In a bench heater for sample tubes, a hot plastic collar rises through an opening in the plastic deck. This part stops spilled liquid from passing down the slot between them to the electrics. Sizes are centred on the collar, heights start at the top of its flange.

- Collar wall: 52.0 x 76.0 mm at the flange with 1.5 mm corner radii and a 0.5 mm foot fillet, narrowing to 51.7 x 75.7 mm at its top, 19.2 mm up.
- Flange: flat, reaching at least 3.3 mm from the wall.
- Deck: flat underside at 2.0 mm, with an opening of 52.5 x 76.5 mm.
- Four screwed bosses, 6.1 mm across, fix that height, at ±12 mm, ±45 mm. Nothing ties the long sides to the deck.
- Fitted over the collar's top before the deck.
- Collar up to 110 °C; water, samples and wiping alcohol.
- 3,000 a year.

The slot is only 0.25 mm wide and may shift as the collar warms, so I seal the flat faces below it. The part is a one-piece ring, with no joint to leak, die cut from closed-cell silicone sponge. Silicone bears the heat, and closed cells don't soak up a spill.

The sponge is 3 mm thick and is squeezed to 2 mm. That 1 mm keeps it pressed on both faces if the flange bows along the long sides, where no boss holds it. Solid rubber squeezed as far would push back much harder and cause that bowing itself.

The hole matches the wall's foot, so the wall locates the ring, and the sponge gives way round the fillet. At the collar's top it has about 0.17 mm of play a side and slips on easily. The ring is 3.3 mm wide to stay on the flange, laps 3.1 mm under the deck and stays 0.6 mm clear of the bosses.

The model, in OpenSCAD:

```openscad
// Deck seal. Closes the gap between collar and deck from below; drawn as cut

$fn = 96;

WALL = 2.2;
FINE_DRAFT = 0.5;
TAPER = tan(FINE_DRAFT);
TRAY_Z = 76;
BLOCK_TOP = 91;
BLOCK_L = 47;
BLOCK_W = 71;
BLOCK_PLAY = 0.35;
COLLAR_WALL = 2;
COLLAR_L = BLOCK_L + 2 * (BLOCK_PLAY + COLLAR_WALL);
COLLAR_W = BLOCK_W + 2 * (BLOCK_PLAY + COLLAR_WALL);
COLLAR_R = 1.5;
SEAL_W = 3.3;
DECK_SEAL_T = 3;
DECK_SEAL_GAP = 2;
FLANGE_Z = TRAY_Z - WALL - DECK_SEAL_GAP;

// Length and width at height z of a wall of the collar that has these sizes at its top, with more on each side.
function around(length, width, z, more = 0) =
    [for (size = [length, width]) size + 2 * ((BLOCK_TOP - z) * TAPER + more)];

module rectangle_rounded(size, r) {
    offset(r = r)
        square([size[0] - 2 * r, size[1] - 2 * r], center = true);
}

module seal() {
    linear_extrude(height = DECK_SEAL_T)
        difference() {
            rectangle_rounded(around(COLLAR_L, COLLAR_W, FLANGE_Z, SEAL_W), COLLAR_R + SEAL_W);
            rectangle_rounded(around(COLLAR_L, COLLAR_W, FLANGE_Z), COLLAR_R);
        }
}

seal();
```
